For the forearm of a small indoor robot arm, design the side plate that only steadies it; the opposite plate, 31 mm away, holds both servos and takes their torque. With the elbow axis as origin, u toward the claw and v to the underside, it carries an elbow idler at (0, 0), an M4 screw clamping a bush with an 11.5 mm collar, and it meets two M3-tapped spacers at (109, ±14.5) mm. The swivel's 1 N m can load it with 30 N along its length, crossbars of the upper arm pass 30 mm from the elbow's axis behind it, the claw servo's lead of three 1.3 mm wires must be held against its inner face on the way to the elbow, and 200 are made a year.

Thirty newtons is little for any sheet, so this plate is 3 mm black acrylic, cut by laser. It should be light, because its weight hangs far out on the arm.

Its ends are round, with a 19 mm radius, 11 mm short of the crossbars. The upper edge is straight, and the lower one is drawn in until 30 mm of depth is left. A window of 29 × 21 mm opens the middle. At the narrowest place the two rails are 5 and 4 mm deep. The load runs along v = 0, 16.5 mm from the middle of the upper rail and 9 mm from that of the lower, so the lower one bears the most: 30 × 16.5 / 25.5 = 19.4 N, and 19.4 / (4 × 3) = 1.6 MPa, which is little for acrylic.

The idler's hole is 4.2 mm, and the spacers' holes are 3.4 mm with 2.8 mm of sheet outside them. Two more 3.4 mm holes, 17 mm apart across the plate at u = 33.5, take a cable tie that holds the lead to the inner face. A 10 × 4 mm slot lies at the claw's end.

The model, in OpenSCAD:

```openscad
// Forearm plate.

$fn = 96;

PLATE = 3;
M3_CLEAR = 3.4;
IDLER_CLEAR = 4.2;
END_R = 19;
FOREARM_L = 109;
FOREARM_WAIST = 11;
FOREARM_BEND = 70;
FOREARM_WINDOW_AT = [FOREARM_L / 2, -3.5];
FOREARM_WINDOW = [29, 21];
FOREARM_WINDOW_R = 1.5;
FOREARM_SPACERS = [for (k = [-1, 1]) [FOREARM_L, k * 14.5]];
FOREARM_SLOT = [10, 4];
FOREARM_TIE_AT = [33.5, -3.5];
FOREARM_TIE_SPAN = 17;
FOREARM_TIE_HOLES = [for (k = [-1, 1]) FOREARM_TIE_AT + [0, k * FOREARM_TIE_SPAN / 2]];

function polar(centre, radius, angle) = centre + radius * [cos(angle), sin(angle)];

function arc(centre, radius, from, to, steps = 64) =
    [for (i = [0 : steps]) polar(centre, radius, from + (to - from) * i / steps)];

// Direction of the radius from a to a common tangent of two circles; reach is the sum of their radii if it crosses between them, else the difference.
function tangent_angle(a, b, reach) =
    atan2(b.y - a.y, b.x - a.x) + acos(reach / norm(b - a));

module holes(places, diameter = M3_CLEAR) {
    for (place = places)
        translate(place) circle(d = diameter);
}

module rounded_rectangle(size, r) {
    offset(r = r) square(size - 2 * [r, r], center = true);
}

// Two round ends, a straight back, and a front that is drawn in to y = waist by an arc of radius bend.
module waisted_link(length, waist, bend) {
    hollow = [length / 2, waist + bend];
    angle = tangent_angle([0, 0], hollow, END_R + bend);
    polygon(concat(
        arc([0, 0], END_R, 270, angle),
        arc(hollow, bend, 180 + angle, 360 - angle),
        arc([length, 0], END_R, 180 - angle, -90)
    ));
}

module forearm_outline(window_r) {
    difference() {
        waisted_link(FOREARM_L, FOREARM_WAIST, FOREARM_BEND);
        translate(FOREARM_WINDOW_AT) rounded_rectangle(FOREARM_WINDOW, window_r);
    }
}

linear_extrude(PLATE)
    difference() {
        forearm_outline(FOREARM_WINDOW_R);
        circle(d = IDLER_CLEAR);
        translate([FOREARM_L, 0]) rounded_rectangle(FOREARM_SLOT, 1);
        holes(FOREARM_SPACERS);
        holes(FOREARM_TIE_HOLES);
    }
```
